- What it is: the housing of a 5 inch touch display that stands on a sloping holder and can be lifted off.
- Datum: the middle of the lower edge, on the face of the glass; y up the screen, depth measured backwards.
- Display: cover glass 68.4 x 129.4 x 1 mm, corners 3.7 mm; behind it a body 64 x 118 mm and 4.5 mm deep, both centred at y = 66.
- Holder: a flat back plate 46 mm wide that ends at y = 70, and a lip for a housing 9 mm thick. The plate has 4.3 mm holes at (±16, 61) and magnets at (0, 14) and (0, 46).
- Steel discs, 20 x 0.6 mm, are glued on opposite the magnets and must lie flush.
- Cord: 3.6 mm thick, with a sleeve for a 6 mm hole in a 2 mm wall. It leaves backwards, clear of the holder, and has to turn inside.
- Finger presses of 10 N.
- 10,000 a year.

The shell should feel solid and carry locating pegs, a bulge and recesses in one piece. Die-cast A380, parted at the rim, gives all of them without later machining.

It measures 71 x 132 x 9 mm. The glass lies in a recess 1 mm deep with 0.2 mm of play all round, on a ledge 1.4 mm wide that takes the glue. The pocket below leaves a 2 mm floor and 1.5 mm behind the display.

That is too shallow for a cord to turn in, so a blister 28 mm square and 6 mm high stands out at the back. Its middle is at y = 90, so it begins 6 mm above the holder. The 6 mm cord hole is in its 2 mm floor.

Two pegs, tapering from 4 to 3.2 mm, enter the holder's holes. The discs get recesses of 20.4 x 0.6 mm, under which 1.4 mm of floor remains. Outer walls have 1.6° of draft, and the rear edges are rounded to 2 mm. The glass recess, the disc recesses and the cord hole have 2° of draft, as straight walls would drag in the die. It is added outward from the sizes given here, so that glass, discs and sleeve keep their room; that widens the glass recess by only 0.03 mm a side at the rim. The cord hole is 6 mm at the back and widens to 6.14 mm inside, toward the die half that forms the pocket.

The model, in FreeCAD:

```python
"""Screen shell. z = 0 is the face of the glass, y = 0 the lower edge."""

import math

import FreeCAD as App
import Part
from FreeCAD import Vector

SCREEN_W = 71
SCREEN_L = 132
SCREEN_T = 9
MAGNET_SPOTS, PEG_SPOTS = [(0, 14), (0, 46)], [(-16, 61), (16, 61)]  # two pegs locate the screen on its holder
CORD_UP, BLISTER_W, BLISTER_H = 90, 28, 6  # the cord turns in a blister behind the display


def narrowing(height, taper):
    """How far a drafted wall leans in over its height."""
    return abs(height) * math.tan(math.radians(taper))


def rounded(width, length, radius, inset, height, taper):
    """A rectangle with rounded corners, drawn in by `inset` all round.

    It is extruded from z = 0 to `height` and narrows by `taper` degrees.
    """
    x, y, r = width / 2 - inset, length / 2 - inset, radius - inset
    lean = narrowing(height, taper)

    across = Part.Face(Part.makePolygon([
        Vector(-x, r - y, 0),
        Vector(x, r - y, 0),
        Vector(x - lean, r - y, height),
        Vector(lean - x, r - y, height),
        Vector(-x, r - y, 0),
    ])).extrude(Vector(0, 2 * (y - r), 0))
    along = Part.Face(Part.makePolygon([
        Vector(r - x, -y, 0),
        Vector(r - x, y, 0),
        Vector(r - x, y - lean, height),
        Vector(r - x, lean - y, height),
        Vector(r - x, -y, 0),
    ])).extrude(Vector(2 * (x - r), 0, 0))

    corner = Part.Face(Part.makePolygon([
        Vector(0, 0, 0),
        Vector(r, 0, 0),
        Vector(r - lean, 0, height),
        Vector(0, 0, height),
        Vector(0, 0, 0),
    ])).revolve(Vector(0, 0, 0), Vector(0, 0, 1), 90)
    corners = [
        corner.rotated(Vector(0, 0, 0), Vector(0, 0, 1), angle).translated(
            Vector(sx * (x - r), sy * (y - r), 0)
        )
        for angle, sx, sy in [(0, 1, 1), (90, -1, 1), (180, -1, -1), (270, 1, -1)]
    ]
    return across.multiFuse([along] + corners).removeSplitter().Solids[0]


def round_floor(solid, radius):
    """Fillet the edges of the lowest face."""
    floor = min(solid.Faces, key=lambda face: face.CenterOfMass.z)
    return solid.makeFillet(radius, floor.Edges)


def hollow(outline, origin, depth, taper):
    """A drafted pocket below an outline, with a rounded floor."""
    return round_floor(rounded(*outline, -depth, taper), 0.6).translated(origin)


screen_mid = Vector(0, SCREEN_L / 2, 0)

shell = round_floor(rounded(SCREEN_W, SCREEN_L, 5, 0, -SCREEN_T, 1.6), 2).translated(screen_mid)
blister = round_floor(rounded(BLISTER_W, BLISTER_W, 7, 0, -BLISTER_H, 8), 2).translated(
    Vector(0, CORD_UP, -SCREEN_T)
)
shell = shell.fuse(blister)

for x, y in PEG_SPOTS:
    peg = Part.makeCone(2, 1.6, 3, Vector(x, y, -SCREEN_T), Vector(0, 0, -1))
    shell = shell.fuse(peg)

# drafted outward from its floor
glass_seat = rounded(SCREEN_W, SCREEN_L, 5, 1.1, 1, -2).translated(Vector(0, SCREEN_L / 2, -1))
shell = (
    shell.cut(glass_seat)
    .cut(hollow((SCREEN_W, SCREEN_L, 5, 2.5), screen_mid, SCREEN_T - 2, 3.5))
    .cut(hollow((BLISTER_W, BLISTER_W, 7, 1.8), Vector(0, CORD_UP, 2 - SCREEN_T), BLISTER_H, 8))
)

# 0.021 wider at the mouth, which the draft takes off again by the floor
magnet_r = 20.4 / 2 + 0.021
magnets = [
    Part.makeCone(magnet_r, magnet_r - narrowing(0.6, 2), 0.6, Vector(x, y, -SCREEN_T))
    for x, y in MAGNET_SPOTS
]
cord_hole = Part.makeCone(
    6 / 2,
    6 / 2 + narrowing(2, 2),  # widens inward
    2,
    Vector(0, CORD_UP, -SCREEN_T - BLISTER_H),
)

for cutter in magnets + [cord_hole]:
    shell = shell.cut(cutter)

result = shell.removeSplitter()
Part.show(result)
```
